A damper actuator's rack is a pack of two toothed strips, 8 mm high in all. This is the upper one; the lower is 4 mm thick. Datum: x from the head's end, y from the damper pin's line, in mm.

- The damper's 8 mm pin sits at (8, 0).
- A 14-tooth pinion (module 1, 20°, profile shift 0.3) has its axis at y = 1.6. It rolls from x = 62 to x = 362.
- A roller backs the rack at y = -19. Guides leave a channel from y = -19.15 to -4.55 for everything behind x = 35.
- M4 stop screws stand on y = -13.7. The outermost are at x = 28.5 and 428.5, and they must be movable in equal steps of 25 mm or less.
- Both strips share 450 N in push or pull, and 750 N at stall.
- The upper face is open to the hand.
- Indoor air, occasional condensation; 20,000 a year.

The strip needs hard teeth and a tough body, so I choose C45. It is blanked from 4 mm sheet, drilled, and toothed together with its partner so that both sets of teeth line up. The teeth are then induction-hardened and the strip is blackened.

The pitch line lies at y = -5.7, which is 7.3 mm from the pinion's axis. Teeth run from about x = 54 to 374, beyond both ends of the pinion's path. Below the roots 12 mm of width remains.

The weakest section runs through a stop hole, and the damper's pin stands 12.6 mm off its middle. At stall the strip's half share gives 375 × 12.6/97 + 375/32 = 60 N/mm² there, which is modest.

The 400 mm between the end screws divides into 20 steps of 20 mm, so there are 21 tapped holes. Seven countersunk 3.5 mm holes take flush rivets. The head has an 8.2 mm hole that opens into a 5 mm one, and a separate 6.1 mm hole. The open face has 0.3 mm chamfers along its outline and teeth.

The model, in CadQuery:

```python
"""Upper rack strip. Its row of holes is tapped for the stop screws. The teeth of both strips are cut as one pack, and induction-hardened."""

import math
import cadquery as cq


def slope(angle):
    return math.tan(math.radians(angle))


RACK_L = 433.5
STRIP_T = 4
RACK_MODULE, RACK_TEETH, FIRST_TOOTH = 1, 102, 55.6
BACK_Y, TIP_Y, TAIL_Y, HEAD_HALF = -19, -4.7, -7.3, 8.1
PITCH_Y = TIP_Y - RACK_MODULE
LAST_GAP = FIRST_TOOTH + (RACK_TEETH - 0.5) * math.pi * RACK_MODULE
RACK_HEAD = [(29.7, TIP_Y, 1.5), (26.2, HEAD_HALF, 1.5), (0, HEAD_HALF, 1.2), (0, -HEAD_HALF, 1.2), (14.2, -HEAD_HALF, 3), (17, BACK_Y, 4)]
UPPER_BLANK = RACK_HEAD + [(RACK_L, BACK_Y, 1.5), (RACK_L, TAIL_Y, 1.5), (LAST_GAP, TAIL_Y, 0.3), (LAST_GAP - 0.9, TIP_Y)]
EDGE_BREAK, STOP_BREAK = 0.3, 0.2  # chamfers on the rack's two outer faces: round the outline, the teeth and the head's holes, and in the stop holes
KEYHOLE = [(8, 8.2), (11.5, 5)]  # place and diameter; it takes the damper's 8 mm pin
COUPLING_HOLE = (22, 6.1)
STOP_Y = -13.7
STOP_FIRST = 28.5
STOP_PITCH = 20
STOP_COUNT = 21
STOP_THREAD = 4
STOP_HOLES = [(STOP_FIRST + k * STOP_PITCH, STOP_Y) for k in range(STOP_COUNT)]
RIVET_D = 3.5
RIVET_HEAD = 4.8
RIVETS = [(21, -9.8)] + [(STOP_FIRST + (k + 0.5) * STOP_PITCH, STOP_Y) for k in (3, 6, 9, 12, 15, 19)]
BACKLASH = 0.05  # off each gear's teeth


def gap_half(depth):
    """Half the width of a gap between the rack's teeth, that far below the pitch line."""
    return math.pi * RACK_MODULE / 4 + BACKLASH / 2 - depth * slope(20)


def gap_section(grow=0):
    """The corners of a gap, with its flanks and root moved out by grow."""
    widen = grow / math.cos(math.radians(20))
    root = 1.25 + grow
    return [(side * (gap_half(depth) + widen), -depth) for side, depth in ((-1, root), (1, root), (1, -1.2), (-1, -1.2))]


pitch = math.pi * RACK_MODULE
gap_break = (
    cq.Workplane("XY")
    .workplane(offset=STRIP_T - EDGE_BREAK)
    .polyline(gap_section())
    .close()
    .workplane(offset=EDGE_BREAK)
    .polyline(gap_section(EDGE_BREAK))
    .close()
    .loft(ruled=True)
)
gap = cq.Workplane("XY").polyline(gap_section()).close().extrude(STRIP_T).union(gap_break)
gaps = (
    cq.Workplane("XY")
    .pushPoints([(FIRST_TOOTH + (k - 0.5) * pitch, PITCH_Y) for k in range(RACK_TEETH + 1)])
    .eachpoint(lambda loc: gap.val().moved(loc))
)

strip = cq.Workplane("XY").polyline([p[:2] for p in UPPER_BLANK]).close().extrude(STRIP_T)
for x, y, *radius in UPPER_BLANK:
    if radius:
        corner = cq.selectors.NearestToPointSelector((x, y, STRIP_T / 2))
        strip = strip.edges("|Z").edges(corner).fillet(radius[0])
strip = strip.faces(">Z").edges().chamfer(EDGE_BREAK)

strip = strip.faces(">Z").workplane(origin=(0, 0, STRIP_T))
for x, d in (*KEYHOLE, COUPLING_HOLE):
    strip = strip.pushPoints([(x, 0)]).cskHole(d, d + 2 * EDGE_BREAK, 90)
strip = (
    strip.pushPoints(STOP_HOLES)
    .cskHole(STOP_THREAD, STOP_THREAD + 2 * STOP_BREAK, 90)
    .pushPoints(RIVETS)
    .cskHole(RIVET_D, RIVET_HEAD, 90)
)

result = strip.cut(gaps)  # teeth cut after blanking, not fine-blanked
```
